- Top, front and back of a hollow coupling that hangs a press boom on a robot's flange.
- Datum: centre of the flange face; x along the boom, z up.
- Above: a 200 mm round adapter, underside at z = −12. Eleven M12 screws on a 160 mm circle, every 30° except at 0°, and 12 mm dowels at x = 80 and −60.
- Below, joined for good: a 12 mm stiffening plate, x = −200 to 104.
- Sides, joined for good: plates at y = ±144. Their upper outline runs from x = −255 flat at z = −12 to x = 112, slopes to x = 405, z = −192, and drops from there.
- The boom's top is at z = −262; don't touch it.
- Front: junction box at y = 110, z = −228, two M4 screws at (±25, ±18) on one diagonal. Back: 30 mm cable grommet at y = 60, z = −60.
- Moment: 2,400 Nm at peak. Keep it light.
- 400 a year.

The side plates set the outline, so the roof is one 6 mm sheet wrapped round it with three bends: 90° at the back, 32° at the shoulder and 58° at the knee. This puts no weld across the corners. 5052 aluminium is light, welds well and takes the 9 mm inside radius.

The sheet is 288 mm wide, exactly the space between the sides. Front and back end at z = −260, 2 mm above the boom.

At peak the moment loads the worst flange screw with 4 × 2,400 / (11 × 0.16) = 5.5 kN. Under the screws the sheet and the stiffening plate are 18 mm thick together.

Welding moves the sheet, so the two dowel holes are reamed afterwards, in line with the stiffening plate, to 12.02 mm. The M12 holes have 1.5 mm of play. The junction box's M4 threads go through the front wall.

The part in FreeCAD (millimetres):

```python
"""Yoke roof."""

import math

import FreeCAD as App
import Part
from FreeCAD import Vector

CLEARANCE = {3: 3.4, 4: 4.5, 5: 5.5, 6: 6.6, 8: 9, 10: 11, 12: 13.5, 16: 17.5, 20: 22, 24: 26}


def polar(r, angle, centre=(0, 0)):
    return centre[0] + r * math.cos(math.radians(angle)), centre[1] + r * math.sin(math.radians(angle))


def ring(count, r, start=0):
    return tuple(polar(r, start + 360 * k / count) for k in range(count))


def rounds(d, length, points, direction):
    return [Part.makeCylinder(d / 2, length, point, direction) for point in points]


def bend(shape, corners, radius):
    """Round the edges along y whose middles are at the corners."""
    edges = [e for e in shape.Edges if any((e.CenterOfMass - corner).Length < 0.001 for corner in corners)]
    return shape.makeFillet(radius, edges)


def folded(path, thickness, width):
    """A bent sheet: the line of its outer face in x and z, the sheet to the left of it, and its width centred on y."""
    near = [Vector(x, 0, z) for x, z in path]
    ways = [(b - a).normalize() for a, b in zip(near, near[1:])]
    sides = [Vector(-way.z, 0, way.x) for way in ways]
    far = [near[0] + sides[0] * thickness]
    for k, corner in enumerate(near[1:-1]):
        far.append(corner + (sides[k] + sides[k + 1]) * (thickness / (1 + sides[k].dot(sides[k + 1]))))
    far.append(near[-1] + sides[-1] * thickness)

    profile = Part.Face(Part.makePolygon(near + far[::-1] + near[:1]))
    profile.translate(Vector(0, width / 2, 0))
    sheet = profile.extrude(Vector(0, -width, 0))

    radius = 1.5 * thickness
    sheet = bend(sheet, near[1:-1], radius + thickness)
    return bend(sheet, far[1:-1], radius)


TOOL_BOLT, TOOL_GRIP = 12, 38
TOOL_POINTS = ring(12, 80)[1:]
FLANGE_PIN = ((80, 0),)
JUNCTION_BOLT = 4
JUNCTION_POINTS = ((-25, -18), (25, 18))
ADAPTER_THICKNESS = 12
BOOM_HALF = 144
BOOM_REAR = -255
BOOM_BOTTOM = -342
BOOM_PLATE = 4
BOOM_BAR = (15, 70)
BOOM_FLOOR = BOOM_BOTTOM + BOOM_PLATE
BOOM_CEILING = BOOM_FLOOR + BOOM_BAR[1]
BOOM_LID = 6
BOOM_TOP = BOOM_CEILING + BOOM_LID
YOKE_FRONT, YOKE_SHOULDER = 405, 112
YOKE_KNEE, YOKE_PLATE = -192, 6
YOKE_ROOF = (
    (YOKE_FRONT, BOOM_TOP + 2),
    (YOKE_FRONT, YOKE_KNEE),
    (YOKE_SHOULDER, -ADAPTER_THICKNESS),
    (BOOM_REAR, -ADAPTER_THICKNESS),
    (BOOM_REAR, BOOM_TOP + 2),
)
YOKE_PIN = ((-60, 0),)
YOKE_PINS, PIN_SLIP = FLANGE_PIN + YOKE_PIN, 12.02
JUNCTION_FACE = Vector(YOKE_FRONT, 110, -228)
GROMMET_FACE = Vector(BOOM_REAR, 60, -60)
GROMMET_HOLE = 30

yoke = folded(YOKE_ROOF, YOKE_PLATE, 2 * BOOM_HALF)

holes = rounds(CLEARANCE[TOOL_BOLT], TOOL_GRIP, [Vector(x, y, 0) for x, y in TOOL_POINTS], Vector(0, 0, -1))
holes += rounds(PIN_SLIP, TOOL_GRIP, [Vector(x, y, 0) for x, y in YOKE_PINS], Vector(0, 0, -1))
holes += rounds(JUNCTION_BOLT, YOKE_PLATE, [JUNCTION_FACE + Vector(0, y, z) for y, z in JUNCTION_POINTS], Vector(-1, 0, 0))
holes += rounds(GROMMET_HOLE, YOKE_PLATE, [GROMMET_FACE], Vector(1, 0, 0))

result = yoke.cut(holes).removeSplitter()
Part.show(result)
```
